A folding propeller blade needs something to turn on.

- The blade's root is glass-filled nylon, 8 mm thick, with a 7.1 mm bore.
- A PTFE washer 0.5 mm thick lies on each side of the root. Hub below and bar above are aluminium.
- An M4 bolt passes down through bar and blade into a thread in the hub, and is tightened to about 3 kN. The blade must still swing freely by hand with the bolt fully tight.
- At top speed the blade pulls outward with about 2.0 kN.
- Rain and dust; no greasing.
- 3,600 a year.

The bolt has to be tight while the blade stays free, so the bush must carry the clamping force and be longer than what turns on it. Root and washers add up to 9.0 mm. I make the bush 9.15 mm long, which leaves 0.15 mm of play.

It is turned from 303 stainless bar, which needs no coating against rain. The outside is 6.94 mm, 0.16 mm under the blade's bore. The pull of 2.0 kN over 6.94 × 8 mm presses on the nylon with 36 MPa. The bore is 4.2 mm, a clearance for M4.

Chamfers of 0.3 mm on the outer edges let it enter the blade without scraping the nylon. They leave end faces of about 18 mm², so 3 kN presses there with 170 MPa. A plastic bush would creep under that, and the bolt would lose its tension.

CAD program (CadQuery, mm):

```python
"""Pivot bush."""

import cadquery as cq

ROOT_T = 8
WASHER_T = 0.5
BUSH_D = 7
BUSH_BORE = 4.2
ROOT_PLAY = 0.15
BUSH_H = ROOT_T + 2 * WASHER_T + ROOT_PLAY
EDGE = 0.3

result = (
    cq.Workplane("XY")
    .circle((BUSH_D - 0.06) / 2)
    .extrude(BUSH_H)
    .faces("<Z or >Z")
    .edges()
    .chamfer(EDGE)
    .faces(">Z")
    .workplane()
    .hole(BUSH_BORE)
)
```
